- Takes over the arc's foot from a breaker's moving contact and leads it under a stack of splitter plates.
- Datum: x = 0 at the face of the bimetal strip that feeds it, positive toward the plates; z = 0 at the floor under the plates.
- Feed: brazed to that face, which is 9 mm wide and free from z = -0.2 to 3.
- Bimetal above the feed: leans toward the plates until its face is at x = 1.8, z = 6, then stands upright. It bends away from the plates as it warms, and the runner must not touch it there.
- Open contact arm: its lower end stands near x = 12, z = 16.
- Plates: x = 19.3 to 33.3, lowest underside at z = 1.7. The runner must pass below them without touching.
- Far end: a slot in the case, 0.95 mm high, from x = 34.6 to 35.8 on the floor, holds it down by 2 mm of one edge.
- Carries fault current, up to 6 kA, for a few milliseconds.
- 300,000 a year.

The arc needs an unbroken track from beside the open contact to the far end of the plates, so the runner is one bent strip. It is 8 mm wide, which fits the 9 mm bimetal, and 0.8 mm thick, which fits the slot and leaves 0.8 mm of air under the lowest plate.

From a short upright foot on the bimetal it climbs to a peak at about x = 8, a few millimetres from the arm's end, where the arc can jump across. On the way up it passes the leaning bimetal with only about 0.3 mm of air, so the bend above the foot must be held within 1 degree, which takes less than 0.1 mm of that. Then it slopes down to the floor and runs flat under all the plates to x = 35.7. The slope widens the arc's gap as it travels.

Steel DC01 stands the arc's heat better than copper, and the current lasts too briefly for its resistance to matter. It is stamped and formed at an inside radius of 1 mm, then coppered.

The part in CadQuery (millimetres):

```python
"""Arc runner, in the breaker's coordinates: the brief's datum lies at x = 22.3, z = 10.8, and its x runs toward -x here."""

import cadquery as cq

WALL, RIB = 1.5, 1.2
RAIL_Z = 5.5
DUCT_H = 2.6
DUCT_ROOF = RAIL_Z + WALL + DUCT_H + RIB
TAIL_X = 22.8
TAIL_Z = 10.6
BIMETAL_T = 0.5
BIMETAL_KNEES = (13.8, 16.8)
HORN_Z = 26.5
RUNNER_T = 0.8
RUNNER_W = 8
RUNNER_END = -13.4
RUNNER_Z = DUCT_ROOF + 0.05 + RUNNER_T / 2


def strip(path, t, w, r):
    """Strip t x w, bent at inside radius r along a centre line."""
    points = [cq.Vector(x, 0, z) for x, z in path]
    line = cq.Wire.makePolygon(points).fillet(r + t / 2)
    start = cq.Plane(origin=points[0], xDir=(0, 1, 0), normal=points[1] - points[0])
    return cq.Workplane(start).rect(w, t).sweep(line)


RUNNER_FOOT = TAIL_X - BIMETAL_T - RUNNER_T / 2
RUNNER = ([(RUNNER_END, RUNNER_Z), (4, RUNNER_Z), (14, HORN_Z), (RUNNER_FOOT, BIMETAL_KNEES[0] - 0.8), (RUNNER_FOOT, TAIL_Z)], RUNNER_T, RUNNER_W, 1)

result = strip(*RUNNER)
```
